Three small coloured lights on a circuit board tell the user the state of a flying toy. This piece covers them in the middle of the hub and should make them sparkle from all sides.

Datum: the top face of the hub cover, on its axis. The cover is ABS, painted outside and left bare underneath. It is 0.9 mm thick there, with a round hole of 23.1 mm diameter, which a lead-in opens to 23.6 mm at the underside. The piece is fitted from below before the cover goes on. Under the cover there is room to a radius of 14 mm; the lights' board lies 6.5 mm below the datum. Propeller tips pass at a radius of 13.8 mm, from about 4 mm above the datum, so stay within 13 mm there and below 15 mm in height. The craft gets dropped, and the piece must not come out upward. We build 200,000 a year.

Clear polystyrene moulds with sharp, bright facets, and they can all lie in the cavity half. The cap is 23 mm across and 8.5 mm high, and curves away from the blade tips, which stay more than 3 mm clear. Thirty-two columns of facets, each about 2.3 mm wide at the foot, climb in six rows towards the top. Alternate corners are sunk by up to 0.2 mm, which breaks the light into diamonds.

The inside is a smooth sphere, leaving roughly 1 mm of wall.

A plain neck fills the cover's hole with 0.05 mm of play a side. Below it a 0.9 mm flange of 12.8 mm radius reaches 1.25 mm past the hole all round, and the outer 1 mm of that lies flat against the cover. That makes a hidden face for solvent cement and for the gate, and the dome cannot pull out upward even if the bond fails.

The part in build123d (millimetres):

```python
"""Light dome."""

import functools
import math
from build123d import *

WALL = 0.9
DOME_R, DOME_H, DOME_T = 11.5, 8.5, 0.9
DOME_BALL = (DOME_R ** 2 + DOME_H ** 2) / (2 * DOME_H)
DOME_FLUTES, DOME_ROWS, DOME_RELIEF = 16, 6, 0.2
DOME_FLANGE_R = 12.8
DOWN = (Align.CENTER, Align.CENTER, Align.MAX)


def polar(r, angle, z=0.0, across=0.0):
    """A point r out along that direction, and across to the left of it."""
    c, s = math.cos(math.radians(angle)), math.sin(math.radians(angle))
    return (r * c - across * s, r * s + across * c, z)


def dome_facets():
    """The diamond-cut cap, standing on z = 0."""
    sweep, count = math.asin(DOME_R / DOME_BALL), 2 * DOME_FLUTES

    def corner(row, k):
        tilt = sweep * (1 - row / (DOME_ROWS + 0.5))
        ball = DOME_BALL - DOME_RELIEF * ((row + k) % 2) * math.sin(tilt)
        z = DOME_H - DOME_BALL + ball * math.cos(tilt) if row else 0
        return polar((ball - 0.05) * math.sin(tilt), 360 * (k % count) / count, z)

    facets = [[corner(0, -k) for k in range(count)]]
    for k in range(count):
        facets.append([corner(DOME_ROWS, k), corner(DOME_ROWS, k + 1), (0, 0, DOME_H)])
        for row in range(DOME_ROWS):
            a, b, c, d = corner(row, k), corner(row, k + 1), corner(row + 1, k + 1), corner(row + 1, k)
            facets += [[a, b, d], [b, c, d]] if (row + k) % 2 == 0 else [[a, b, c], [a, c, d]]
    return Solid(Shell([Face(Wire.make_polygon(f)) for f in facets]))


def dome_room():
    ball = DOME_BALL - DOME_T - DOME_RELIEF
    with BuildPart() as room:
        with BuildSketch(Plane.XZ):
            with BuildLine():
                r = math.sqrt(ball ** 2 - (DOME_BALL - DOME_H) ** 2)
                Polyline((0, ball + DOME_H - DOME_BALL), (0, -WALL - DOME_T), (r + 0.1, -WALL - DOME_T), (r, 0))
                RadiusArc((r, 0), (0, ball + DOME_H - DOME_BALL), -ball)
            make_face()
        revolve(axis=Axis.Z)
    return room.part


@functools.cache
def make_dome():
    with BuildPart() as dome:
        add(dome_facets())
        Cylinder(DOME_R, WALL, align=DOWN)
        with Locations((0, 0, -WALL)):
            Cylinder(DOME_FLANGE_R, DOME_T, align=DOWN)
        add(dome_room(), mode=Mode.SUBTRACT)
    return dome.part


result = make_dome()
```
